This block closes the foot of a 63 mm bore cylinder and holds the valve that keeps a rail clamp shut if a hose bursts. Take the bore's axis as datum. Above sits a barrel 76 mm outside, 64 mm inside at its foot. Below, two ears carry 65.5 kN. A 12 mm tube to the rod side starts 37 mm in front of the axis and 47 mm to one side. The bought M20 × 1.5 cartridge needs its opening pilot 25 mm behind the block's front face, the shutting feed at 56 mm and the piston outlet past its nose, which ends at 70 mm, with seals in 17.5 and 16 mm bores. Hoses need G3/8 ports on either side, as left and right cylinders share the part. Pressure is 210 bar; 50 a year.

Barrel and ears are welded on, so the block is weldable S355, milled, and drilled from four sides. The cartridge's cavity is cut only after welding, when the steel has stopped moving.

The cartridge enters from the front. Two galleries cross its cavity where the pilot and the feed need oil, and both run right through with G3/8 ports at each end. Either side can then take the hoses while the other is plugged. An undercut of 23 mm carries the opening oil round the cartridge, and 20 degree cones lead the O-rings into their bores.

The thickness of 40 mm leaves 5 mm above and below the cartridge's 30 mm spot face. On the tube's side the block reaches 66 mm from the axis, so a plug's 12 mm stub ends before the slanted way to the tube comes in at 47 mm. A 63.8 mm spigot, 3 mm high, centres the barrel and backs its weld.

CAD program (CadQuery, mm):

```python
"""Valve block. The cylinder's base. Both galleries run right through and cross the holding valve's cavity:
the opening one pilots the valve and feeds the transfer tube, the shutting one feeds the piston through the valve."""

from math import cos, radians, sin, tan
import cadquery as cq

WELD_GAP, LEAD_IN = 0.3, 0.5  # the welds are drawn without their beads
BACKING_H = 3
BACKING_PLAY = 0.2
FOOT_RELIEF_D = 64
RAMP_ANGLE = 20  # of the cones that lead a seal into a bore
BLOCK_X = (-48, 58)
BLOCK_Y = (-48, 66)
BLOCK_T = 40
BLOCK_R = 10
BLOCK_EDGE_R = 3
OPEN_PORT_X, SHUT_PORT_X, GALLERY_D, OIL_D = -23, 8, 8, 7
PORT_THREAD = 16.662
PORT_TAP_L = 15
PORT_DRILL = 15.25
PORT_DRILL_L = 18
PORT_SPOT_D = 26
SPOT_DEPTH = 1
VALVE_Y = 8
VALVE_THREAD = 20
VALVE_TAP_L = 16
VALVE_SPOT_D = 30
CAVITY = [(18.5, 31), (17.5, 61), (16, 77)]  # pilot, inlet and load steps: diameter and depth; the cartridge maker's drawing rules
PILOT_UNDERCUT_D, PILOT_UNDERCUT_W = 23, 10  # carries the opening gallery round the cartridge
RISER_X = 25  # from the cavity's nose up to the piston
TUBE_D = 12
TRANSFER_R = 60
TRANSFER_ANGLE = 128
TUBE_SOCKET = 2


def polar(radius, angle, centre=(0, 0)):
    return centre[0] + radius * cos(radians(angle)), centre[1] + radius * sin(radians(angle))


def ramp(wide, narrow):
    """The length of the cone that leads a seal from one diameter to the other."""
    return (wide - narrow) / 2 / tan(radians(RAMP_ANGLE))


TRANSFER_AT = polar(TRANSFER_R, TRANSFER_ANGLE)


def turned(at, along, *profile):
    """Revolves a profile of (diameter, depth) corners about the line that starts at a point and runs along a direction."""
    room = cq.Workplane("XZ").polyline([(d / 2, z) for d, z in profile]).close().revolve(360, (0, 0), (0, 1))
    return room.val().moved(cq.Plane(at, normal=along).location)


def drilling(at, along, *steps):
    """The room left by stepped tools, each (diameter, depth); the last one is a drill with a 140 degree point."""
    corners, above = [(0, -2)], -2
    for d, depth in steps:
        corners += [(d, above), (d, depth)]
        above = depth
    return turned(at, along, *corners, (0, above + steps[-1][0] / 2 * tan(radians(20))))


def valve_cavity(at, along):
    """The cartridge's room, from the block's face. A cone leads each O-ring into its bore."""
    (pilot, pilot_end), (inlet, inlet_end), (load, load_end) = CAVITY
    undercut = OPEN_PORT_X - BLOCK_X[0] - PILOT_UNDERCUT_W / 2
    return turned(
        at,
        along,
        (0, -2),
        (VALVE_SPOT_D, -2),
        (VALVE_SPOT_D, SPOT_DEPTH),
        (VALVE_THREAD, SPOT_DEPTH),
        (VALVE_THREAD, VALVE_TAP_L),
        (pilot, VALVE_TAP_L),
        (pilot, undercut),
        (PILOT_UNDERCUT_D, undercut),
        (PILOT_UNDERCUT_D, undercut + PILOT_UNDERCUT_W),
        (pilot, undercut + PILOT_UNDERCUT_W),
        (pilot, pilot_end),
        (inlet, pilot_end + ramp(pilot, inlet)),
        (inlet, inlet_end),
        (load, inlet_end + ramp(inlet, load)),
        (load, load_end),
        (0, load_end + load / 2 * tan(radians(20))),
    )


def transfer_drilling():
    """From the transfer tube's socket, slanting down into the opening gallery."""
    mouth = cq.Vector(*TRANSFER_AT, BLOCK_T - TUBE_SOCKET)
    run = cq.Vector(OPEN_PORT_X, TRANSFER_AT[1], BLOCK_T / 2) - mouth
    return mouth - run.normalized() * 3, run.normalized(), (OIL_D, run.Length + 3)


middle = BLOCK_T / 2
backing = (
    cq.Workplane(origin=(0, 0, BLOCK_T))
    .circle((FOOT_RELIEF_D - BACKING_PLAY) / 2)
    .extrude(BACKING_H)
    .edges(">Z")
    .chamfer(LEAD_IN)
)
socket = cq.Workplane(origin=(*TRANSFER_AT, BLOCK_T)).circle((TUBE_D + WELD_GAP) / 2).extrude(-TUBE_SOCKET)

block = (
    cq.Workplane(origin=(BLOCK_X[0], BLOCK_Y[0], 0))
    .box(BLOCK_X[1] - BLOCK_X[0], BLOCK_Y[1] - BLOCK_Y[0], BLOCK_T, centered=False)
    .edges("|Z and <X and <Y")
    .fillet(BLOCK_R)
    .edges("|Z and (>X or >Y)")
    .fillet(BLOCK_EDGE_R)
    .union(backing)
    .cut(socket)
)
for x in (OPEN_PORT_X, SHUT_PORT_X):
    for y, inward in zip(BLOCK_Y, (1, -1)):
        block = block.cut(
            drilling((x, y, middle), (0, inward, 0), (PORT_SPOT_D, SPOT_DEPTH), (PORT_THREAD, PORT_TAP_L), (PORT_DRILL, PORT_DRILL_L))
        )
        block = block.cut(drilling((x, y, middle), (0, inward, 0), (GALLERY_D, abs(VALVE_Y - y))))
block = (
    block.cut(valve_cavity((BLOCK_X[0], VALVE_Y, middle), (1, 0, 0)))
    .cut(drilling((RISER_X, VALVE_Y, BLOCK_T + BACKING_H), (0, 0, -1), (OIL_D, middle + BACKING_H)))
    .cut(drilling(*transfer_drilling()))
)

result = block
```
